Please close the back of a machine's control cabinet. The datum is the centre of its rear opening, seen from behind.

The cabinet is 996 mm wide and 651 mm high. Lips along its top and bottom carry M4 threads at x = -460, -155, 155 and 460 mm, 309.5 mm above and below centre. A frame rail passes 327.5 mm above centre and juts out past the cabinet's back, so stay below it.

A 120 mm fan sits high in the side wall on your left. Its free ring is 115 mm outside and 44 mm inside. Cooling air must enter through your piece and cross the drives on its way to the fan. The drives hang on the right, from x = 199 to 381 mm and from 57 to 202 mm above centre, about level with the fan. The hall reaches 35 °C.

There is 230 V inside, so fingers must stay out. An earth wire for your piece ends in an M4 ring terminal inside the cabinet, 400 mm to the right of centre and 50.5 mm below it. One electrician lifts the piece off for service. Thirty a year.

One flat sheet does this: DC01 steel, 1.5 mm thick, laser-cut and powder-coated. It weighs about 7.5 kg, where 2 mm would be 10 kg for one person to hold while finding the screws. It needs no folds, because eight screws along two lips hold it flat.

The outline is 996 x 647 mm. The 2 mm left free at the top and bottom keep it clear of the rail. The screw holes are 5.5 mm for M4, which allows for a welded cabinet's errors.

The air inlet lies high on the right, across the cabinet from the fan. It has 30 slots of 60 x 6 mm, each 352 mm², or 10,600 mm² together. The fan's ring is 8,900 mm², so the slots don't throttle it. A finger doesn't pass a 6 mm slot.

The slots' middle is 130 mm above centre, so they span 64 to 196 mm, within the drives' height. There the air comes in at the drives' faces and crosses them to the fan. With the inlet 310 mm lower, diagonally opposite the fan, the top slots would end 171 mm short of the drives and the air would pass under them.

A loose 230 V wire could make the sheet live, and screws through powder coat are no sure earth. So an M4 x 8 weld stud on its inner face at x = 400, y = -50.5 mm takes the earth wire's ring terminal, under a nut. The stud is welded on before the sheet is coated, and masked from the powder. It is a bought piece, so the program draws the sheet alone.

The part in build123d (millimetres):

```python
"""Rear cover."""

from types import SimpleNamespace as Sizes
from build123d import *

RIGHT = (1, 0, 0)
BACK = (0, 1, 0)
UP = (0, 0, 1)
BOTH = (-1, 1)
CUT = Mode.SUBTRACT
LEAD_IN = 0.3
THIN = 1.5
CABINET = Sizes(wide=996, front=175, deep=247, high=651, lip=26)
COVER_SCREW_X, COVER_SCREW_IN = (-460, -155, 155, 460), 16


def on(at, way=UP, x=None):
    """A place at a point, with its z along way."""
    return Plane(Vector(at), x or (BACK if way[0] else RIGHT), way).location


def turned(outside, bores=(), at=(0, 0, 0), way=UP, mode=Mode.ADD):
    """Revolves an (r, z) outline, given from the bottom up, round stepped bores (diameter, upper end, and a cone's diameter there)."""
    inside, z = [], outside[0][1]
    for d, top, *cone in bores or [(0, outside[-1][1])]:
        inside, z = inside + [(d / 2, z), ((cone or [d])[0] / 2, top)], top
    with BuildSketch(Plane(on(at, way) * Plane.XZ.location)) as section:
        Polygon(*outside, *reversed(dict.fromkeys(inside)), align=None)
    revolve(section.sketch, Axis(at, way), mode=mode)


def holes(points, face, d, depth, kind="drill", pitch=0, blind=False):
    """Holes into the face that looks along `face`: drilled, flat-bottomed, reamed, bored or tapped."""
    inward = tuple(-Vector(face))
    for at in points:
        if kind in ("ream", "bore"):
            turned([(d / 2 + LEAD_IN, 0), (d / 2, LEAD_IN), (d / 2, depth)], at=at, way=inward, mode=CUT)
    with Locations([on(at, inward) for at in points]):
        low = (Align.CENTER, Align.CENTER, Align.MIN)
        if kind not in ("ream", "bore"):
            Cylinder(d / 2, depth, align=low, mode=CUT)
        if blind and kind in ("tap", "ream"):
            Cylinder(core(d, pitch) / 2, depth + run_out(pitch), align=low, mode=CUT)


def core(d, pitch):
    """The drill ahead of a tap or reamer."""
    return round(d - (pitch or 0.2) + 0.001, 1)


def run_out(pitch):
    return 2 * pitch or 1


with BuildPart() as cover:
    with BuildSketch():
        RectangleRounded(CABINET.wide, CABINET.high - 4, 3)
        with Locations((330, 130)), GridLocations(70, 14, 3, 10):  # air inlet, at the drives' faces
            SlotOverall(60, 6, mode=CUT)
    extrude(amount=THIN)
    holes([(x, s * (CABINET.high / 2 - COVER_SCREW_IN), THIN) for x in COVER_SCREW_X for s in BOTH], UP, 5.5, THIN)

# Before coating, a bought M4 x 8 earth stud is welded to the inner face, z = 0, at x = 400, y = -50.5
result = cover.part
```
